A 28 mm cable conduit leaves a robot's lower arm and loops back behind the elbow. It needs a fixed point at the arm's rear edge.

- Datum: first fixing screw; x along the arm, y toward its rear edge.
- Two M6 threads in raised bosses, 16 mm across, at (0, 0) and (34, 18); their faces are level.
- A cushioned clip holds the conduit over (9, 41), running at 30 degrees to x. Its one M6 screw is at (-0.5, 57.5), and the clip's foot is 2.2 mm thick.
- The clip's screw stands in the open, 19 mm past the arm's rear edge. No loose nut there.
- Allow a 100 N tug in any direction, repeated with every stroke.
- Hosed down; black to match the covers.
- 300 a year.

All three screws lie parallel to one another, so a flat plate does the job and nothing needs bending. It is a four-sided plate of S235, laser-cut, tumbled and powder coated, with corners of 5 and 6 mm.

The thickness is 6 mm for two reasons. The clip's M6 screw gets its thread in the plate itself, with six turns and no nut. And the plate stays stiff: the clip's screw is 51 mm from the line through the fixings, so 100 N bends it with 5.1 N m. Across that line the plate is 67 mm wide, or 54 less the two holes, which gives about 16 N/mm². That is low enough for endless strokes.

The fixing holes are 6.6 mm. The outline widens toward the rear, so that the conduit's clip lies on metal over its whole foot.

The part in build123d (millimetres):

```python
"""Conduit bracket. The brief's datum, the first fixing screw, lies at (368, 22) here, with x and y as in the brief.
The clip sits on the face z = 0; the face z = 6 rests on the bosses."""

import math
from collections import namedtuple
from build123d import *

def polar(radius, angle, centre=(0, 0)):
    return centre[0] + radius * math.cos(math.radians(angle)), centre[1] + radius * math.sin(math.radians(angle))


def up(z):
    return Plane.XY.offset(z)


def outline(points):
    """A face within the points (x, y) or (x, y, corner radius)."""
    if isinstance(points, Face):
        return points
    with BuildSketch() as sketch:
        Polygon(*[p[:2] for p in points], align=None)
        for p in points:
            if len(p) > 2 and p[2]:
                fillet(sketch.vertices().sort_by_distance((*p[:2], 0))[0], p[2])
    face = sketch.sketch.face()
    return face if face.normal_at().Z > 0 else -face


def turned(profile, at=Plane.XY):
    """A body of revolution about the Z of a plane, from its half section (r, z) or (r, z, corner radius)."""
    with BuildPart() as body:
        revolve(Plane.XZ * outline(profile), Axis.Z)
    return at * body.part.solid()


def disc(diameter, z0, z1, centre=(0, 0), at=Plane.XY):
    return at * Pos(*centre, min(z0, z1)) * Solid.make_cylinder(diameter / 2, abs(z1 - z0))


def prism(points, z0, z1, taper=0, at=Plane.XY):
    """An outline drawn at z0 and extruded to z1, narrowing by the taper."""
    face, way = up(z0) * outline(points), Vector(0, 0, z1 - z0)
    return at * (Solid.extrude_taper(face if z1 > z0 else -face, way, taper) if taper else Solid.extrude(face, way))


PITCH = {3: 0.5, 4: 0.7, 5: 0.8, 6: 1, 8: 1.25, 10: 1.5}
POINT, HSS_POINT = (math.tan(math.radians(90 - angle / 2)) for angle in (140, 118))  # of the drills
Holes = namedtuple("Holes", "face points d depth kind through pitch sink point", defaults=("plain", True, 0, None, POINT))


def tapped(face, points, d, depth, through=False, pitch=0, sink=None):
    return Holes(face, points, d, depth, "tapped", through, pitch or PITCH[d], sink)


def pilot_hole(holes):
    """Diameter and full depth of the drill that comes first."""
    if holes.kind == "tapped":
        return round(holes.d - holes.pitch + 0.001, 1), holes.depth + 3 * holes.pitch
    return (round(holes.d) - 0.25, holes.depth + 1.5) if holes.kind == "reamed" else (holes.d, holes.depth)


def drill(*sets):
    """Cuts these sets of holes out of the part in hand."""
    cutters = []
    for holes in sets:
        r, (first, deep) = holes.d / 2, pilot_hole(holes)
        mouth = [(0, 1), (holes.sink[0] / 2, 1), (holes.sink[0] / 2, -holes.sink[1]), (r, -holes.sink[1])] if holes.sink else [(0, 1), (r, 1)]
        if holes.through:
            floor = [(r, -holes.depth - 1), (0, -holes.depth - 1)]
        else:
            floor = [(r, -holes.depth), (first / 2, -holes.depth), (first / 2, -deep), (0, -deep - holes.point * first / 2)]
        cutter = turned(mouth + floor)
        cutters += [holes.face * Pos(*p) * cutter for p in holes.points]
    add(cutters, mode=Mode.SUBTRACT)


BRACKET_SCREWS = [(368, 22), (402, 40)]
Sheet = namedtuple("Sheet", "t edge holes windows drilled", defaults=((), (), ()))
BRACKET_T = 6
CLIP_AT, CLIP_ANGLE, CLIP_REACH = (377, 63), 30, 19
CLIP_SCREW = polar(CLIP_REACH, CLIP_ANGLE + 90, CLIP_AT)
CONDUIT_BRACKET = Sheet(BRACKET_T, [(358, 8, 6), (408, 30, 6), (436, 84, 5), (356, 92, 6)], [(*p, 6.6) for p in BRACKET_SCREWS], (), [tapped(up(BRACKET_T), [CLIP_SCREW], 6, BRACKET_T, True)])
sheet = CONDUIT_BRACKET

with BuildPart() as blank:
    add(disc(sheet.edge, 0, sheet.t) if isinstance(sheet.edge, int) else prism(sheet.edge, 0, sheet.t))
    for cut in [disc(d, 0, sheet.t, (x, y)) for x, y, d in sheet.holes] + [prism(w, 0, sheet.t) for w in sheet.windows]:
        add(cut, mode=Mode.SUBTRACT)
    for holes in sheet.drilled:
        drill(holes)

result = blank.part
```
